Design the handle of a 1-litre copper pitcher, which also carries the lid's hinge; 3,000 a year. Positions are from the pitcher's axis and underside. The wall, at most 0.8 mm thick, is a cone of 57.5 mm radius at the datum, leaning in 5.5 degrees, and is free of ribs from 35 to 108 mm up. The lid turns on a 2.5 mm pin, 60 mm out and 147 mm up, by a lug 4 mm wide with a 4 mm radius round the pin. At 107.5 degrees open, the lid's thumb piece must come to rest on the handle, with its tip about 87 mm out and 142 mm up.

The hand, in a cloth, needs 25 mm of depth for two fingers. The grip takes 50 N upward at 89 mm out, and 20 N sideways. The handle must stay within 125 mm of the axis. It gets as hot as boiling water.

Grip, hinge and stop fit in one piece if it is cast. I use brass CC754S, sand cast flat and parted on its middle plane, with 2 degrees of draft. The loop reaches 103 mm out and leaves at least 28 mm for the fingers from 92 to 130 mm up.

The strap is about 5 × 9 mm where it leaves the upper foot. If that arm took all 50 N, it would see 50 × 38 / 32, about 60 MPa, below the roughly 80 MPa yield of the casting.

Two oval feet, 31 × 20 mm, sit at 98 and 52 mm, inside the rib-free band. They are milled hollow to the cone, and their width resists the side load. Each has two 3.1 mm holes for 3 mm rivets, set 11 degrees off centre so the rivet tool clears the strap.

The hinge block is 10.5 mm wide. A 4.4 mm slot gives the lug 0.4 mm of play and leaves cheeks of 3 mm, countersunk for a peened pin.

The part in CadQuery (millimetres):

```python
"""Handle."""

from math import cos, radians, sin, tan
import cadquery as cq

WALL_R, TAPER, MOUTH_Z = 57.5, 5.5, 144  # the cone's radius at the floor, its lean, its top
PIN_Y = 60
PIN_Z = 147
PIN_HOLE = 2.55
SINK_D = 3.8
SLOT_W = 4.4
SLOT_DEPTH, SLOT_SLOPE = 5.5, 45  # the slot's floor, under the pin
DRAFT, EDGE_R, STOCK = 2, 1, 1.6  # of the casting; the stock is milled off its feet
STRAP = [(50, 101, 3, 8), (51.5, 110, 5, 9.5), (52.5, 120, 5, 9.5), (55, 129, 5.5, 9.5), (60.5, 138, 6.5, 9.5), (68, 143.5, 7, 9.5),
         (78, 142, 6, 8.5), (89, 134, 4.5, 8), (97.5, 124.5, 4.5, 8), (101, 114, 4.5, 8), (96.5, 102, 4.5, 8), (85, 92, 4.5, 8),
         (72, 83, 4.5, 8), (62, 72, 4.5, 8), (56, 60, 4.5, 8), (54.5, 50, 3, 7)]
KNUCKLE_W, KNUCKLE_R, KNUCKLE_ARC = 10.5, 4.5, (35, 138)
KNUCKLE_FRONT, KNUCKLE_BACK, KNUCKLE_ROOT = 19, 9, (60, 137)
FOOT_Z, FOOT_W, FOOT_H, FOOT_T = (98, 52), 31, 20, 4.15  # two oval feet that lie across the wall
RIVET_TURN = 11  # degrees either side of the strap, where the snap passes it
RIVET_HOLE = 3.1  # the rivet's 3 mm shank swells to fill it
SLOT_FLOOR = cq.Location((0, PIN_Y, PIN_Z), (1, 0, 0), SLOT_SLOPE) * cq.Location((0, 0, -SLOT_DEPTH))


def wall(z, out=0):
    """Radius and height of a point of the cone, or of one that stands out from it."""
    return WALL_R - z * tan(radians(TAPER)) + out, z


def on_wall(z, turn=0):
    """A place on the cone, turned from the handle's side: its z points out of the wall, its y down the wall."""
    return cq.Location((0, 0, 0), (0, 0, 1), turn) * cq.Location((0, *wall(z)), (1, 0, 0), TAPER - 90)


RIVET_AT = [on_wall(z, side * RIVET_TURN) for side in (-1, 1) for z in FOOT_Z]


def section(thick, width, ridge):
    """Across a casting: its faces fall away from the parting plane, the top one by ridge degrees."""
    top, under = (thick / 2 - width / 2 * tan(radians(slope)) for slope in (ridge, DRAFT))
    cut = cq.Wire.makePolygon(
        [(0, -thick / 2), (width / 2, -under), (width / 2, top), (0, thick / 2), (-width / 2, top), (-width / 2, -under)],
        close=True,
    )
    return cut.fillet2D(min(EDGE_R, 0.4 * (top + under)), [v for v in cut.Vertices() if abs(v.X) > 0.1])


def bar(rows, steps, ridge=DRAFT):
    """A smooth cast bar through rows of y, z, thickness and width."""
    spine = cq.Edge.makeSpline([cq.Vector(thick, y, z) for y, z, thick, width in rows])
    flank = cq.Edge.makeSpline([cq.Vector(width, y, z) for y, z, thick, width in rows])
    cuts = []
    for u in (k / steps for k in range(steps + 1)):
        at, way = spine.positionAt(u), spine.tangentAt(u)
        plane = cq.Plane(origin=(0, at.y, at.z), xDir=(-1, 0, 0), normal=(0, way.y, way.z))
        cuts.append(section(at.x, flank.positionAt(u).x, ridge).moved(cq.Location(plane)))
    return cq.Solid.makeLoft(cuts)


def foot(z):
    """An oval foot as cast: its top follows the wall, and its underside is drafted from the parting plane."""
    under = (FOOT_W / 2) ** 2 / (2 * wall(z)[0]) + STOCK
    pad = (
        cq.Workplane(cq.Plane(on_wall(z)))
        .ellipse(FOOT_W / 2, FOOT_H / 2)
        .extrude(2 * FOOT_T, both=True)
        .intersect(cq.Solid.makeCone(wall(0, FOOT_T)[0], *wall(MOUTH_Z, FOOT_T)))
    )
    pad = pad.faces("%CONE").edges().fillet(EDGE_R)
    for side in (1, -1):
        underside = on_wall(z) * cq.Location((side * FOOT_W / 2, 0, -under), (0, 1, 0), -side * DRAFT)
        pad = pad.cut(cq.Workplane(cq.Plane(underside)).rect(4 * FOOT_W, 4 * FOOT_W).extrude(-4 * FOOT_T))
    return pad


def polar(length, angle):
    """A vector of this length, at this angle in degrees."""
    return cq.Vector(length * cos(radians(angle)), length * sin(radians(angle)), 0)


def knuckle_outline(x):
    """The knuckle's outline at x from the parting plane, drawn in by the draft."""
    inset = x * tan(radians(DRAFT))
    pin = cq.Vector(PIN_Y, PIN_Z, 0)
    start, end = KNUCKLE_ARC[0], sum(KNUCKLE_ARC)
    back, front = pin + polar(KNUCKLE_R, start), pin + polar(KNUCKLE_R, end)
    points = [
        front,
        front + polar(KNUCKLE_FRONT, end + 90),
        cq.Vector(*KNUCKLE_ROOT, 0),
        back + polar(KNUCKLE_BACK, start - 90),
        back,
    ]
    inward = [cq.Vector(0, 0, 1).cross((b - a).normalized()) for a, b in zip(points, points[1:])]
    corners = [p + (m + n) * (inset / (1 + m.dot(n))) for p, m, n in zip(points[1:-1], inward, inward[1:])]
    eye = [pin + polar(KNUCKLE_R - inset, angle) for angle in (start, (start + end) / 2, end)]
    return (
        cq.Workplane("YZ", origin=(x, 0, 0))
        .moveTo(eye[0].x, eye[0].y)
        .threePointArc(eye[1], eye[2])
        .lineTo(corners[0].x, corners[0].y)
        .lineTo(corners[1].x, corners[1].y)
        .lineTo(corners[2].x, corners[2].y)
        .close()
        .val()
    )


def handle_casting():
    """The handle as cast, with stock under its feet."""
    knuckle = cq.Workplane(obj=cq.Solid.makeLoft([knuckle_outline(0), knuckle_outline(KNUCKLE_W / 2)], True))
    casting = knuckle.faces(">X").edges().fillet(EDGE_R).mirror("YZ", union=True)
    casting = casting.union(bar(STRAP, 44))
    for z in FOOT_Z:
        casting = casting.union(foot(z))
    return casting


handle = handle_casting().cut(cq.Solid.makeCone(WALL_R, *wall(MOUTH_Z)))  # the feet are hollowed to the wall
handle = handle.cut(
    cq.Workplane(cq.Plane(SLOT_FLOOR)).box(SLOT_W, 10 * SLOT_W, 3 * SLOT_DEPTH, centered=(True, True, False))
)
for plane, x in (("YZ", KNUCKLE_W / 2), ("ZY", -KNUCKLE_W / 2)):
    handle = (
        handle.copyWorkplane(cq.Workplane(plane, origin=(x, PIN_Y, PIN_Z)))
        .pushPoints([(0, 0)])
        .cskHole(PIN_HOLE, SINK_D, 90, KNUCKLE_W / 2)
    )
for place in RIVET_AT:
    handle = handle.cut(cq.Workplane(cq.Plane(place)).circle(RIVET_HOLE / 2).extrude(2 * FOOT_T, both=True))

result = handle
```
